Two white lamps shine forward from the nose of a small quadcopter. Each needs a window that also holds the lamp in line; we use 200,000 a year.

Take the port's inner seat as datum and measure forwards. The port is a round bore, 5.14 mm at the seat and 5.24 at its mouth, 4.9 mm ahead. A shallow dish opens beyond the mouth, so the window may stand out by up to 1 mm. The seat has a 4.1 mm hole in its middle.

The lamp is a standard 3 mm LED with a 3.8 mm collar. The collar lies behind the seat plane, and the lamp's round tip reaches 4.16 mm ahead of it. Seen from outside, the unlit port should look dark. It meets sun, dust and fingers, but no load worth naming.

The window has to let the lamp shine through, look dark to the eye and be hard enough for fingers, so I choose tinted polycarbonate, injection moulded. The tint dims the lamp too, but daylight has to cross it twice: with a tint that passes half, half of the lamp's light gets out and at most a quarter of the daylight comes back from behind it.

It is a cup, 5.1 mm across at the front and 5.02 at the back, which gives draft and leaves about 0.06 mm all round for glue. Its back edge rests on the ring of the seat outside the 4.1 mm hole. The blind bore is 3.1 mm at its mouth and 4.3 deep. The LED therefore centres itself and stops 0.14 mm short of the end.

The front is a shallow dome, 1.3 mm thick in the middle, that stands 0.7 mm out of the port. Its rim is the natural parting line, so no witness mark crosses the visible face. The side wall is about 1 mm.

CAD program (build123d, mm):

```python
"""Port lens."""

from functools import cache
from build123d import *

PORT_D = 5.1
LENS_L = 5.3


@cache
def make_port_lens():
    with BuildPart() as lens:
        with BuildSketch(Plane.XZ):
            with BuildLine():
                Polyline((PORT_D / 2, LENS_L - 0.6), (PORT_D / 2 - 0.04, 0), (1.55, 0), (1.52, LENS_L - 1), (0, LENS_L - 1), (0, LENS_L + 0.3))
                TangentArc((0, LENS_L + 0.3), (PORT_D / 2, LENS_L - 0.6), tangent=(1, 0))
            make_face()
        revolve(axis=Axis.Z)
    return lens.part


result = make_port_lens()
```
